The main pivot of each handle in a pair of folding pliers needs a pin. On it turn the jaw's eye, 7.9 mm long, and one long blade on each outer side.

Datum: the underside of the pin's head. The stack is 15.7 mm long: two handle walls of 1 mm set 8 mm apart, blades of 2.5 and 2 mm, and four 0.3 mm washers. All bores are 4.5 mm, the washers' 4.6 mm. The blades' round tangs are 12.3 mm across.

An M3 screw closes the far end. It reaches 5 mm in from its own head, under which a 4.4 mm collar fills the first 0.4 mm. Tightening must take up all side play. Someone must be able to hold the pin still meanwhile, with a T10 key.

A hard squeeze sends 3500 N from the eye into the two walls. The next pivot is 16.4 mm away, and the head may be 2.5 mm high. Sweat and rain; 1,000,000 a year.

The 4.5 mm bores set a 4.4 mm shank. Where the tapped hole passes a wall, 8.1 mm² is left, and 1750 N on it gives 215 MPa of shear. Bending is harder on the pin. The eye spreads its load over 7.9 mm between walls 9 mm apart, centre to centre, so the moment at mid-eye is 1750 × (4.5 − 7.9/4) = 4400 N·mm. The thread ends 1 to 1.5 mm from there and leaves a section modulus of 6.6 mm³, so the stress is at most 670 MPa. 420 stainless at 38 HRC yields at about 950 MPa; it carries both and resists wear.

The pin ends 0.6 mm short of the stack. The screw's collar uses 0.4 mm of this, and the last 0.2 mm lets the screw pull the stack tight. The thread is 6 mm deep in a 7.5 mm drilled hole, so the screw never bottoms.

The head is 12.6 mm across, just covering the blades' tangs, and 2 mm high. Its T10 socket is 1.1 mm deep. Cold heading suits the number and the plain shape. The head is nearly three times the shank's diameter, so I start from 7 mm wire and reduce the shank, rather than spread 4.4 mm wire that far. A 0.25 mm chamfer leads the pin in.

CAD program (FreeCAD, mm):

```python
"""Front pin."""

import math

import FreeCAD as App
import Part
from FreeCAD import Vector

PIN_D = 4.4
THREAD = 3
FRONT_HEAD_D = 12.6
HEAD_H = 2
SOCKET_D, SOCKET_DEPTH = 2.8, 1.1  # six-lobe T10 of ISO 10664; the header leaves no security pin in it
PIN_SHORT, PIN_CHAMFER = 0.6, 0.25  # a pin ends short of its stack, so that the screw can take up the side play
WASHER_T = 0.3
SHEET = 1
CHANNEL = 8
WALL_Z = CHANNEL / 2 + SHEET
KNIFE_T, SAW_T = 2.5, 2
FRONT_GRIP = 2 * WALL_Z + 4 * WASHER_T + KNIFE_T + SAW_T
TAP_DEPTH, DRILL_DEPTH, TAP_DRILL = 6, 7.5, 2.5


def edges_at(shape, z):
    """The edges that lie flat at height z."""
    return [e for e in shape.Edges if all(abs(h - z) < 1e-4 for h in (e.BoundBox.ZMin, e.BoundBox.ZMax))]


def six_lobes(across_points, depth, z):
    """A six-lobe socket, cut down from z."""
    socket = Part.makeCylinder(across_points / 2, depth, Vector(0, 0, z - depth))
    flutes = []
    for i in range(6):
        angle = math.radians(60 * i)
        x = 0.55 * across_points * math.cos(angle)
        y = 0.55 * across_points * math.sin(angle)
        flutes.append(Part.makeCylinder(0.19 * across_points, depth, Vector(x, y, z - depth)))
    return socket.cut(flutes)


head = Part.makeCylinder(FRONT_HEAD_D / 2, HEAD_H)
head = head.makeFillet(0.2, edges_at(head, 0))
head = head.makeFillet(0.6, edges_at(head, HEAD_H))

end = PIN_SHORT - FRONT_GRIP
shank = Part.makeCylinder(PIN_D / 2, -end, Vector(0, 0, end))
shank = shank.makeChamfer(PIN_CHAMFER, edges_at(shank, end))

tapped_hole = Part.makeCylinder(THREAD / 2, TAP_DEPTH, Vector(0, 0, end)).multiFuse([
    Part.makeCylinder(TAP_DRILL / 2, DRILL_DEPTH, Vector(0, 0, end)),
    Part.makeCone(TAP_DRILL / 2, 0, 0.75, Vector(0, 0, end + DRILL_DEPTH)),
]).removeSplitter()

pin = (
    head.fuse(shank)
    .cut(tapped_hole)
    .cut(six_lobes(SOCKET_D, SOCKET_DEPTH, HEAD_H))  # a second key holds the pin while its screw is set
    .removeSplitter()
)

result = pin
Part.show(result)
```
